Please design the fixed outer ring of a self-aligning roller bearing for a vibrating screen. All positions are from the bearing's centre, on the axis at mid-width.

- Housing: seat 380 mm P6, 126 mm wide; shoulder of 360 mm bore with a 3 mm fillet; one 10 mm grease port at mid-width, at any angle to the ring.
- Rollers: two rows of 15 barrels, profile radius 167 mm. Their crowns reach 170.93 mm from the centre and need 0.07 mm of play. They bear up to 20 degrees either side of mid-plane, and the whole set tilts 0.5 degree under load.
- Two brass cages run inside the ring at 170.7 mm radius, 1 to 10 mm either side of mid-plane. Grease must reach the gap between them.
- The set swings right out for washing. Its rollers then hang out to about 171.8 mm and must find their way back. Each cage enters edgewise and needs a 318 mm round opening.

Load: 300 kN going round at 800 rpm, about 51 kN on the worst roller and twice that in shocks, up to 120 °C. We need 2,000 a year.

Everything inside swivels about one point, so the inside is a single sphere of 171 mm radius: 170.93 plus the play. It runs to 60 mm from mid-plane, or 20.5 degrees, which keeps the rollers fully supported at 0.5 degree of tilt. The opening there is 320 mm, enough for the cages. Beyond it a shallow ramp opens to 172 mm from the centre and leads hanging rollers back in.

A groove 20 mm wide and 3.5 mm deep meets the grease port at any angle, and leaves 15.5 mm of wall. Three 12 mm holes take the grease inward. They are countersunk to 15 mm, so that no sharp edge scrapes the cages.

The ring is forged in tool steel O1, which hardens deep in oil, because bar would mostly become chips. It is turned from both ends, drilled while soft, hardened to 60 HRC and ground. The outer corners are rounded, 6.5 by 9 mm, which clears the fillet and lowers the risk of quench cracks.

The model, in CadQuery:

```python
"""Outer ring."""

from math import sqrt
import cadquery as cq

OUTSIDE = 380
WIDTH = 126
CORNER_R, CORNER_Z, CORNER_ARC = 6.5, 9, 12  # radial and axial size, and radius
FACE = WIDTH / 2
SPHERE = 171  # radius of the raceway
SPHERE_Z = 60  # the barrels stay wholly on the sphere up to 0.5 degree of tilt
THROAT_R, MOUTH_EDGE = 160.2, 0.3  # the sphere runs out in a shallow ramp, which eases swung-out rollers back in
GROOVE_W, GROOVE_FLOOR, GROOVE_DEPTH, GROOVE_FILLET = 20, 13.5, 3.5, 1.2
OIL_HOLE, OIL_SINK, OIL_HOLES = 12, 15, 3


def leg(hypotenuse, side):
    return sqrt(hypotenuse**2 - side**2)


SPHERE_END, THROAT = (leg(SPHERE, SPHERE_Z), SPHERE_Z), (THROAT_R, FACE - MOUTH_EDGE)

r, floor = OUTSIDE / 2, OUTSIDE / 2 - GROOVE_DEPTH
ring = (
    cq.Workplane("XZ")
    .moveTo(floor, -GROOVE_FLOOR / 2)
    .lineTo(floor, GROOVE_FLOOR / 2)
    .lineTo(r, GROOVE_W / 2)
    .lineTo(r, FACE - CORNER_Z)
    .radiusArc((r - CORNER_R, FACE), -CORNER_ARC)
    .lineTo(THROAT_R + MOUTH_EDGE, FACE)
    .lineTo(*THROAT)
    .lineTo(*SPHERE_END)
    .threePointArc((SPHERE, 0), (SPHERE_END[0], -SPHERE_Z))
    .lineTo(THROAT_R, -THROAT[1])
    .lineTo(THROAT_R + MOUTH_EDGE, -FACE)
    .lineTo(r - CORNER_R, -FACE)
    .radiusArc((r, CORNER_Z - FACE), -CORNER_ARC)
    .lineTo(r, -GROOVE_W / 2)
    .close()
    .revolve(360, (0, 0), (0, 1))
)

# both corners of the groove floor
ring = ring.edges("%CIRCLE").filter(lambda e: abs(e.radius() - floor) < 0.01).fillet(GROOVE_FILLET)

# oil hole along +x, with its sink opening to OIL_SINK across on the sphere
sink = cq.Solid.makeCone(
    OIL_SINK, 0, OIL_SINK, cq.Vector(leg(SPHERE, OIL_SINK / 2) - OIL_SINK / 2, 0, 0), cq.Vector(1, 0, 0)
)
oil_hole = (
    cq.Workplane("YZ", origin=(THROAT_R, 0, 0))
    .circle(OIL_HOLE / 2)
    .extrude(OUTSIDE / 2 - THROAT_R + GROOVE_DEPTH)
    .union(cq.Workplane(obj=sink))
)
for i in range(OIL_HOLES):
    ring = ring.cut(oil_hole.rotate((0, 0, 0), (0, 0, 1), (180 + 360 * i) / OIL_HOLES))

result = ring
```
